- Carries the return current (1.5 A at 12 V) of a bus lamp from the bulb socket to the painted steel panel. Fitters don't scrape paint.
- Heights from the panel, forward positive; distances from the lamp's axis, all along one radius.
- Start: cup floor at -26, radius 14.5, between kerbs 16.6 mm apart. A 16.5 mm brass socket is soldered on top; a 6 mm rivet passes through both.
- Way out: dish floor at +4.4 to 59 mm, then a 45° slope to +13 at 67.5 mm. A slot 16.6 × 1.7 mm, centred at 66.4 mm, leads to the back at +2.
- End: a plastic boss, 12.4 mm across at 78 mm, stops 0.5 mm off the panel. A 1/4-inch tapping screw (6.35 mm thread) clamps it with about 1,575 N.
- It goes in from the front. Salt spray.
- 60,000 a year.

Brass solders to the socket, resists salt and folds well. A strip 16 × 0.5 mm fills the gap under the boss and runs between the kerbs. Over about 124 mm its resistance is 6.2e-8 × 0.124 / 8e-6 = 1 mΩ, so the drop is negligible.

A progressive die pierces, bends and cuts it off. The tail has to pass down the slot, so the die leaves it straight and it is folded under the boss in the lamp. Inside bend radii along the strip are 1 mm, twice the thickness.

The eye has a window of 10 × 7 mm. From its sides two teeth, 4 mm wide, lean 20 degrees toward the panel. Their nearest edges are 5.6 mm apart, so they bite the 6.35 mm thread and scrape the paint as the screw goes home. The flat eye round them lies on paint, so it cannot be relied on as a second path.

CAD program (OpenSCAD, mm):

```openscad
/* Ground strap. Drawn as set: the tail goes straight down through its slot, and is then folded under the boss.
z = 0 lies 13 mm in front of the vehicle's panel, and z points forward; the lamp's axis is x = y = 0, and the strap runs out along -y. */

$fn = 96;
eps = 0.01;

MOUNT_PCD = 156;
MOUNT_HOLE = 7;
BASE_WALL = 2.4;
RIM_H = 11;
CUP_DEPTH = 39;
PAD_SQUEEZED = 2;
// the eye's two teeth cut into the screw's thread and scrape through the panel's paint
STRAP_W = 16;
STRAP_T = 0.5;
TOOTH_GAP = 5.8;
TOOTH_W = 4;
TOOTH_ROOT = 4.6;
TOOTH_ANGLE = 20;
TOOTH_R = 0.5;
WINDOW_W = 10;
STRAP_DROP = 10;
STRAP_RAMP = 56.5;
STRAP_DIVE = 66.7;
STRAP_REACH = 85.5;
STRAP_CREST = -0.75;
STRAP_BEND_R = 1;
STRAP_CORNER = 3;
RIVET_HOLE = 6.2;
BOSS_DEPTH = RIM_H + PAD_SQUEEZED;

low = STRAP_T / 2 - CUP_DEPTH;
dish = STRAP_T / 2 + BASE_WALL - RIM_H;
eye = STRAP_T / 2 - BOSS_DEPTH;
tip = TOOTH_GAP / 2;

// (y, z) of the strap's middle plane in the base: under the socket, up the cup, over the dish, up its slope, down the slot, under the boss.
// Both ends run over by eps, and are trimmed by the strap's plan.
strap_path = [
    [STRAP_W / 2 + eps, low],
    [-STRAP_DROP, low],
    [-STRAP_DROP, dish],
    [-STRAP_RAMP, dish],
    [dish - STRAP_CREST - STRAP_RAMP, STRAP_CREST],
    [-STRAP_DIVE, STRAP_CREST],
    [-STRAP_DIVE, eye],
    [-STRAP_REACH - eps, eye]
];

// teeth, bent toward the panel from the window's sides
tooth_path = [
    [WINDOW_W / 2 + eps, eye],
    [TOOTH_ROOT, eye],
    [tip, eye - (TOOTH_ROOT - tip) * tan(TOOTH_ANGLE)]
];

function polar(angle) = [cos(angle), sin(angle)];

// Angle of the left-hand normal of the run from a to b.
function normal_angle(a, b) = atan2(b.y - a.y, b.x - a.x) + 90;

// One side of a bent strip: its start, the arc at each bend, and its end. The radius is the middle line's.
function rail(path, radius, offset) =
    let (last = len(path) - 1)
    [
        path[0] + polar(normal_angle(path[0], path[1])) * offset,
        for (i = [1 : last - 1])
            let (
                a1 = normal_angle(path[i - 1], path[i]),
                n1 = polar(a1),
                n2 = polar(normal_angle(path[i], path[i + 1])),
                bend = atan2(cross(n1, n2), n1 * n2),
                turn = sign(bend),
                center = path[i] + (n1 + n2) * (turn * radius / (1 + n1 * n2)),
                reach = offset - turn * radius,
                steps = ceil($fn * abs(bend) / 360)
            )
            for (k = [0 : steps]) center + polar(a1 + bend * k / steps) * reach,
        path[last] + polar(normal_angle(path[last - 1], path[last])) * offset
    ];

// Closed outline of the sheet, STRAP_T thick, bent along the path.
module strip(path, radius) {
    there = rail(path, radius, STRAP_T / 2);
    back = rail(path, radius, -STRAP_T / 2);
    polygon(concat(there, [for (i = [len(back) - 1 : -1 : 0]) back[i]]));
}

module rounded_rect(size, r) {
    offset(r = r)
        square([size.x - 2 * r, size.y - 2 * r], center = true);
}

module strap() {
    difference() {
        intersection() {
            rotate([90, 0, 90])
                linear_extrude(height = STRAP_W + 2 * eps, center = true)
                    strip(strap_path, STRAP_BEND_R + STRAP_T / 2);
            translate([0, (STRAP_W / 2 - STRAP_REACH) / 2, -CUP_DEPTH - 1])
                linear_extrude(height = CUP_DEPTH + 1)
                    rounded_rect([STRAP_W, STRAP_W / 2 + STRAP_REACH], STRAP_CORNER);
        }
        translate([0, 0, -CUP_DEPTH - eps])
            cylinder(d = RIVET_HOLE, h = STRAP_T + 2 * eps);
    }
}

module window() {
    translate([0, -MOUNT_PCD / 2, eye])
        linear_extrude(height = 2 * STRAP_T, center = true)
            rounded_rect([WINDOW_W, MOUNT_HOLE], TOOTH_R);
}

module tooth() {
    translate([0, -MOUNT_PCD / 2, 0])
        rotate([90, 0, 0])
            linear_extrude(height = TOOTH_W, center = true)
                strip(tooth_path, TOOTH_R + STRAP_T / 2);
}

union() {
    difference() {
        strap();
        window();
    }
    tooth();
    mirror([1, 0, 0]) tooth();
}
```
